A cart shows its state by lit arrows in its side walls. Behind each set of lenses, something must hold a light bar facing outward.

- Light bar: 350 x 22 x 3 mm, 1.5 W, with a self-adhesive back.
- Datum: the middle of the lens plate's inner face. Two M3 studs stand out of it 187 mm to each side, and each carries a round spacer 8 mm across and 4 mm long.
- The studs are welded on and may sit 0.5 mm off along the row.
- A tyre runs 10 mm behind the lens plate.
- The wheel's hub rises to 16 mm below the studs' line.
- The bar must come off for replacement without harm to the lenses.
- Dusty, dry air.
- 600 pieces a year.

The bar needs a flat, stiff back that also takes its heat. A plain strip of 2 mm 5052 aluminium does both. It is laser-cut, with no bend and no coating.

The strip is 392 x 30 mm. That leaves 4 mm of land above and below the 22 mm bar, and its lower edge stays 1 mm above the hub's highest point. With both faces counted, 1.5 W warms it by about 1.5 / (10 × 0.0235) = 6 K.

It rests on the 4 mm spacers, so its rear face lies 6 mm behind the lens plate and 4 mm from the tyre. The 3 mm bar fits in front of it, with 1 mm left to the lens plate.

The stud holes are slots, 4.4 mm along the row and 3.4 mm across, which take up the scatter of the studs. Nuts on the studs let the strip and its bar come off together.

The part in OpenSCAD (millimetres):

```openscad
// Lamp carrier. The origin is the middle of its rear face, 6 mm behind the lens plate's inner face; z points to the lenses.

$fn = 96;

SKIN = 2;  // the strip's thickness
LAMP_PLATE = [392, 30];
LAMP_STUDS = 374;
CLEAR_3 = 3.4;
CORNER = 3;

module pair(pitch) {
    for (x = [-pitch / 2, pitch / 2])
        translate([x, 0]) children();
}

module slot_overall(length, width) {
    hull()
        for (x = [-1, 1])
            translate([x * (length - width) / 2, 0]) circle(d = width);
}

module lamp_plate(hole) {
    difference() {
        offset(r = CORNER)
            square([LAMP_PLATE[0] - 2 * CORNER, LAMP_PLATE[1] - 2 * CORNER], center = true);
        pair(LAMP_STUDS) slot_overall(hole + 1, hole);
    }
}

linear_extrude(height = SKIN) lamp_plate(CLEAR_3);
```
